A desktop robot arm stands on two identical pieces joined back to back. Design that piece. Datum: the joint plane is x = 0, the board z = 0, mid-length y = 0.
- On top it carries the turning servo's cradle, held by four M3 screws on a 14 mm circle centred at x = 30.5, y = 0. Their nuts must be reachable.
- M3 screws come up through the board into its underside.
- The second piece is this one turned half a turn about the vertical, so the joint must match itself.
- Cable ties 2.5 mm wide are anchored on top near both ends.
- The stretched arm puts about 1.5 N m of tipping moment on the cradle's seat.
- Room: 50 mm out from the joint plane, 100 mm long, 35 mm high.
- Indoor use, rough handling.
- 4,000 a year. The shop's brake can't fold a U deeper than 1.2 times its width.

The nuts must be reachable, so I choose a channel with its web on the joint plane and its open side outward: 90 long, 43 wide and 30 high, in 2 mm 5052-H32. That is 1.43 times as deep as it is wide, beyond the brake, so it is pierced and formed in a progressive die, which 4,000 a year can carry. It is powder coated.

Both flanges have the same holes: three patterns of one 8 mm hole and four 3.2 mm holes, 35 mm apart, and two single 3.2 mm holes near the free edge. The middle one on top takes the cradle, the outer ones take ties, and the lower flange takes the board screws. The web's patterns sit at mid-height and symmetrically about the middle, so they match when the piece is turned round.

If only half of the top flange's length resists the 1.5 N m, the stress at the web is 1,500 / (45 x 2² / 6) = 50 MPa, well below yield. The free corners are rounded to 5 mm for hands.

The part in OpenSCAD (millimetres):

```openscad
// Base channel.

$fn = 96;

SHEET = 2;
BEND_R = 2;  // one thickness
CENTRE_HOLE = 8;
BOLT_R = 7;
M3_CLEAR = 3.2;
CHANNEL_L = 90;
CHANNEL_W = 43;
CHANNEL_H = 30;
CHANNEL_CORNER_R = 5;
CHANNEL_PITCH = 35;
CHANNEL_HOLE_X = 30.5;
CHANNEL_SPARE_Y = 14;
eps = 0.01;

// The four screw places of a pattern.
function ring(x = 0, y = 0) =
    [[x + BOLT_R, y], [x, y + BOLT_R], [x - BOLT_R, y], [x, y - BOLT_R]];

// A pattern's holes as [x, y, diameter].
function pattern(x = 0, y = 0, centre = CENTRE_HOLE) =
    concat([[x, y, centre]], [for (p = ring(x, y)) [p[0], p[1], M3_CLEAR]]);

CHANNEL_ROWS = [-CHANNEL_PITCH, 0, CHANNEL_PITCH];
CHANNEL_FLANGE_HOLES = concat(
    [for (y = CHANNEL_ROWS) for (h = pattern(CHANNEL_HOLE_X, y)) h],
    [for (s = [1, -1]) [CHANNEL_HOLE_X + BOLT_R, s * CHANNEL_SPARE_Y, M3_CLEAR]]
);
CHANNEL_WEB_HOLES = [for (y = CHANNEL_ROWS) for (h = pattern(y, CHANNEL_H / 2)) h];

module circles(holes) {
    for (h = holes)
        translate([h[0], h[1]])
            circle(d = h[2]);
}

// A block with its two left corners rounded, inset from the channel's outside.
module bend_outline(inset, r, end) {
    hull() {
        for (y = [inset + r, CHANNEL_H - inset - r])
            translate([inset + r, y])
                circle(r);
        translate([end - 1, inset])
            square([1, CHANNEL_H - 2 * inset]);
    }
}

// The section of the bent sheet, open to the right.
module bent_strip() {
    difference() {
        bend_outline(0, BEND_R + SHEET, CHANNEL_W + eps);
        bend_outline(SHEET, BEND_R, CHANNEL_W + 2 * eps);
    }
}

// The channel from above, with the flanges' free corners rounded.
module plan() {
    hull() {
        translate([-eps, -CHANNEL_L / 2])
            square([1, CHANNEL_L]);
        for (s = [1, -1])
            translate([CHANNEL_W - CHANNEL_CORNER_R, s * (CHANNEL_L / 2 - CHANNEL_CORNER_R)])
                circle(CHANNEL_CORNER_R);
    }
}

module channel() {
    difference() {
        intersection() {
            rotate([90, 0, 0])
                linear_extrude(CHANNEL_L + 2 * eps, center = true)
                    bent_strip();
            translate([0, 0, -eps])
                linear_extrude(CHANNEL_H + 2 * eps)
                    plan();
        }
        translate([0, 0, -eps])
            linear_extrude(CHANNEL_H + 2 * eps)
                circles(CHANNEL_FLANGE_HOLES);
        translate([-eps, 0, 0])
            rotate([90, 0, 90])
                linear_extrude(SHEET + 2 * eps)
                    circles(CHANNEL_WEB_HOLES);
    }
}

channel();
```
